Below the handle of a motor-driven pipette, this part pushes off the used tip, moving 10.5 mm down, of which the last 4 mm must move the tip. Depths count from the handle's lower face: the drive's slide has an M16 x 1 outside thread from 0.5 to 10.5 mm above it, inside a 20.5 mm hole that should never gape; the tip's rim, 5.2 mm inside and 6.5 mm outside, lies at 98.5 mm; and the tip cone within is 5.45 mm across at 95.5 mm and 8.3 mm at 17 mm, below a locking ring 13.4 mm across from 18.3 mm up and 14.3 mm from 15.3 to 10 mm. It pushes with up to 53 N, enters racks with tips at 9 mm pitch, is unscrewed by hand, wiped with 70% ethanol and autoclaved at 121 °C for 20 minutes, and 20,000 are needed a year.

The travel fixes where the mouth sits. To push the tip 4 mm out of 10.5, it must rest 6.5 mm above the rim, 92 mm below the handle. The upper end reaches 10.5 mm into the handle, so at full travel it is just level with the handle's face and the hole stays filled.

The mouth's bore is 5.9 mm. It passes the cone with 0.16 mm to spare and still bears on the rim's outer 0.3 mm. That is 5.8 mm², so 53 N gives 9 MPa, which PP can take for a moment. Outside, the mouth is 7.9 mm across and clears the next tip in the rack by 9 - 3.95 - 3.25 = 1.8 mm.

The sleeve stays slim for 62 mm, with a wall of 1.3 mm at its upper end. It then flares to pass over the locking ring and meets the handle at 20 mm across.

PP stands ethanol and the autoclave and is cheap. It is moulded on an unscrewing core, which forms the M16 thread. To come out, the core's end must pass the thread's crests, which leave 14.92 mm. A bore that widened to the thread's full 16 mm below them would trap it by 0.54 mm all round. So the bore is 14.8 mm across from 76.5 to 92 mm above the mouth, which lets the core out with 0.06 mm to spare all round and still clears the locking ring's 14.3 mm by 0.25 mm.

CAD program (OpenSCAD, mm):

```openscad
// Ejector collar, mouth down. Z = 0 is the mouth, 92 mm below the handle's lower face;
// only SLIDE_Z and COLLAR_Z count from that face, upward.

$fn = 96;

SLIDE_Z = 0.5;
SLIDE_D = 16;
SLIDE_THREAD = 10;
COLLAR_Z = -92;
COLLAR_END = 7.9;
COLLAR_BORE = 5.9;
COLLAR_THROAT = 14.8;  // below the thread, whose crests leave 14.92 for the unscrewing core
COLLAR_WAIST = [5.4, 62.5];
COLLAR_D = 20;
COLLAR_BULB = [[7.2, 69], [8.9, 76.5], [9.7, 84.5], [COLLAR_D / 2 - 0.1, 92]];
COLLAR_L = SLIDE_Z + SLIDE_THREAD - COLLAR_Z;

// Directions of the bulb's curve at the waist and at each bulb point
BULB_TANGENTS = [
    [0.26856, 0.96033],
    [0.25839, 0.96761],
    [0.16384, 0.98558],
    [0.05144, 1.00038],
    [0.00675, 0.99705]
];
BULB_STEPS = 12;

// Point at t (0 to 1) on the cubic from a to b with end tangents u and v
function cubic(a, b, u, v, t) =
    let (h = norm(b - a))
    a * (1 + 2 * t) * pow(1 - t, 2)
    + b * t * t * (3 - 2 * t)
    + u * h * t * pow(1 - t, 2)
    - v * h * t * t * (1 - t);

function bulb_curve() =
    let (p = concat([COLLAR_WAIST], COLLAR_BULB))
    concat(
        [for (i = [0 : len(p) - 2], s = [0 : BULB_STEPS - 1])
            cubic(p[i], p[i + 1], BULB_TANGENTS[i], BULB_TANGENTS[i + 1], s / BULB_STEPS)],
        [p[len(p) - 1]]
    );

rotate_extrude()
    polygon(concat(
        bulb_curve(),
        [
            [COLLAR_D / 2, COLLAR_L],
            [SLIDE_D / 2, COLLAR_L],
            [SLIDE_D / 2, COLLAR_L - SLIDE_THREAD - 0.5],
            [COLLAR_THROAT / 2, COLLAR_L - SLIDE_THREAD - 0.5],
            [COLLAR_THROAT / 2, 76.5],
            COLLAR_BULB[0] - [1.3, 0],
            COLLAR_WAIST - [1.3, 0],
            [COLLAR_BORE / 2, 0],
            [COLLAR_END / 2 - 0.2, 0],
            [COLLAR_END / 2, 0.3]
        ]
    ));
```
